One half of a swivelling exhaust nozzle is wanted for a small jet aircraft; its mate is identical, turned half round on the jet's axis, and the two are joined into a box. Datum is the pivot axis, across the jet. The fixed duct ends in a rounded knuckle of 22.5 mm outside radius about that axis, 131 mm wide, with pivot bosses whose faces stand 66 mm either side of centre. Each pivot is a 4 mm shoulder, 4 mm long, which on one side also holds a 1.5 mm lever. The jet leaves the duct 37 mm high, at 700 °C and 98 N thrust, and must be turned up to 15° up or down, from the first degree. The duct grows sideways as it heats. With two halves to an aircraft, four are needed a year.

At 15° the jet pushes sideways with 98 x sin 15° = 25 N, which is light work; heat and shape decide. I cut the half from 1 mm sheet of 316 and fold one cheek down from a flat roof. Two such pieces close into a box with only two straight welds, and one drawing serves both.

The roof passes 0.6 mm outside the knuckle. It starts 10 mm ahead of the pivot and ends 56 mm behind it. In place it leans in by 4.6°, which brings the lips to the edges of the 37 mm jet. Were they further apart, the first degrees would turn nothing.

The cheek stands 0.5 mm clear of the boss for the duct's growth, and its 4.2 mm hole runs loosely on the shoulder. With cheek and lever the shoulder still has 1.5 mm to spare.

The model, in build123d:

```python
"""Nozzle. One of the two like shells of the nozzle, which narrows to the jet's height and so turns it from the first degree."""

import math
from build123d import *

DUCT_T = 0.5
SLOT = (65, 18.5)
KNUCKLE_R = 22
KNUCKLE_GAP = 0.6
NOZZLE = (1, 1, 10, 56, 0.5)  # sheet, bend, ahead of and behind the pivot axis, side room for the hot duct to grow
PIVOT_BOSS = (7, 5, 0.5)
PIVOT = (4, 10, 7, 3, 3, 4)


def sin(a): return math.sin(math.radians(a))


def cos(a): return math.cos(math.radians(a))


def point(place, x=0, y=0, z=0):
    return (place * Pos(x, y, z)).position


def band(path, t, start=(0, 0), heading=0):
    """Edge view of a bent sheet. path: lengths of flats and (angle, inside radius) of bends, along the middle of the sheet."""
    p, edges = Vector(*start), []
    side = lambda a, s: Vector(-sin(a), cos(a)) * s
    edges.append(Edge.make_line(p + side(heading, t / 2), p + side(heading, -t / 2)))
    for step in path:
        if isinstance(step, tuple):
            r = math.copysign(step[1] + t / 2, step[0])
            centre = p + side(heading, r)
            edges += [Edge.make_three_point_arc(*[centre + side(heading + step[0] * f, s - r) for f in (0, 0.5, 1)]) for s in (t / 2, -t / 2)]
            heading += step[0]
            p = centre + side(heading, -r)
        else:
            q = p + Vector(cos(heading), sin(heading)) * step
            edges += [Edge.make_line(p + side(heading, s), q + side(heading, s)) for s in (t / 2, -t / 2)]
            p = q
    edges.append(Edge.make_line(p + side(heading, t / 2), p + side(heading, -t / 2)))
    return Face(Wire.combine(edges)[0])


Y = Vector(0, 1, 0)
PIVOT_X = SLOT[0] + DUCT_T + PIVOT_BOSS[2]
NOZZLE_X = PIVOT_X + NOZZLE[4]
PIVOT_HOLE, NOZZLE_R = PIVOT[0] + 0.2, KNUCKLE_R + DUCT_T + KNUCKLE_GAP
NOZZLE_TAPER = math.degrees(math.atan2(NOZZLE_R, NOZZLE[3]) - math.asin(SLOT[1] / math.hypot(NOZZLE_R, NOZZLE[3])))  # the lips stand at the edges of the jet


def nozzle_cheek():
    """Corners of a shell's side, along and square to its roof."""
    t, r, ahead, behind, _ = NOZZLE
    return [(-ahead, NOZZLE_R - r), *[tuple(point(Rot(2 * NOZZLE_TAPER, 0, 0), 0, y, -NOZZLE_R - t))[1:] for y in (-ahead, behind)], (behind, NOZZLE_R - r)]


t, r, ahead, behind, _ = NOZZLE
with BuildPart() as shell:
    extrude(Plane.XZ.offset(ahead) * band([2 * NOZZLE_X - r, (-90, r)], t, (-NOZZLE_X, NOZZLE_R + t / 2)), amount=ahead + behind, dir=Y)
    with BuildSketch(Plane.YZ.offset(NOZZLE_X)):
        Polygon(*nozzle_cheek(), align=None)
        Circle(PIVOT_HOLE / 2, mode=Mode.SUBTRACT)
    extrude(amount=t)

result = shell.part
```
